The tower of a slide stainer's arm hangs on the left of a bridge and runs along it. This block joins the tower to its guide block and to the belt that pulls it.

Datum: centre of the guide block's top face.
- Guide block: four M3 threads on a 20 mm square.
- Tower: a 2 mm upright plate, 17 mm to the left, 2 mm clear of the bridge's edge.
- Belt: 6 mm wide, on edge, clamped 18 mm to the right, 0 to 6 mm up; pulls with 29 N.
- Cable-chain bracket: on top, held by the two right-hand guide screws.
- Bridge cover: its edge passes over at 15 mm up.

The tower weighs 2 kg, centred 28 mm left of its plate. If the lift jams, its hook can pull down with an estimated 150 N, 103 mm left of the plate: the motor's 0.28 Nm on a screw of 8 mm lead gives 220 N, and friction takes about a third. Solvents evaporate nearby. 400 a year.

Three neighbours meet at right angles, so a plain block with a face for each is the simplest answer: 50 x 35 x 13 mm. It is sawn from aluminium 6061-T6, faced where it sits on the guide, drilled, tapped and powder coated against the vapour.

The height has to hold the 6 mm belt with the clamp's M3 screws above it, at 9 mm, and still pass under the cover. 13 mm leaves 2 mm there.

The tower's two M4 threads are 6 mm up. A jam tips the plate over the block's lower edge, which loads them with (150 × 103 + 20 × 28) / 6 = 2670 N, or 1330 N each. That is under half of what an M4 screw of class A2-70 yields at. The screws get about 10 mm of thread.

These threads are 19 mm either side of the middle and the clamp's are 17 mm. That keeps both clear of the upright guide screws, which are at 10 mm.

The model, in CadQuery:

```python
"""Saddle, drawn in the machine's coordinates: the brief's datum is at (414, 199, 332), +Y is right and +Z is up."""

import cadquery as cq

TOWER_X = 414
TOWER_Y = (126, 182)
BEAM_Z = (304, 319)
Y_RAIL = 199
SADDLE_T = 13
BLOCK_HIGH, BLOCK_HOLES = 13, [(x, y) for x in (-10, 10) for y in (-10, 10)]  # MGN12H
BELT_OFF = 18
CLAMP_HOLES = [(-17, 9), (17, 9)]
CLEARANCE, THREAD_PITCH = {3: 3.4}, {3: 0.5, 4: 0.7}

saddle_z = BEAM_Z[1] + BLOCK_HIGH
belt_y = Y_RAIL + BELT_OFF


def tapped_hole(d, long, spot, way):
    """A tapped hole with its drill point, from the spot along +Y (way 1) or -Y (way -1)."""
    core, deep = (d - THREAD_PITCH[d]) / 2, long + 1.5
    profile = [(0, 0), (d / 2, 0), (d / 2, deep), (core, deep), (core, deep + 2), (0, deep + 2 + 0.6 * core)]
    plane = cq.Plane(origin=spot, xDir=(way, 0, 0), normal=(0, 0, 1))
    return cq.Workplane(plane).polyline(profile).close().revolve(360, (0, 0, 0), (0, 1, 0))


# plate with the clearance holes for the rail block's screws
result = (
    cq.Workplane("XY", origin=(TOWER_X, TOWER_Y[1], saddle_z))
    .box(50, belt_y - TOWER_Y[1], SADDLE_T, centered=(True, False, False))
    .faces(">Z")
    .workplane(origin=(TOWER_X, Y_RAIL, 0))
    .pushPoints(BLOCK_HOLES)
    .hole(CLEARANCE[3])
)

# tower screws, M4x12
for x in (-19, 19):
    result = result.cut(tapped_hole(4, 12, (TOWER_X + x, TOWER_Y[1] - 2, BEAM_Z[1] + 19), 1))

# belt clamp screws, M3x10
for x, z in CLAMP_HOLES:
    result = result.cut(tapped_hole(3, 10, (TOWER_X + x, belt_y + 5, saddle_z + z), -1))
```
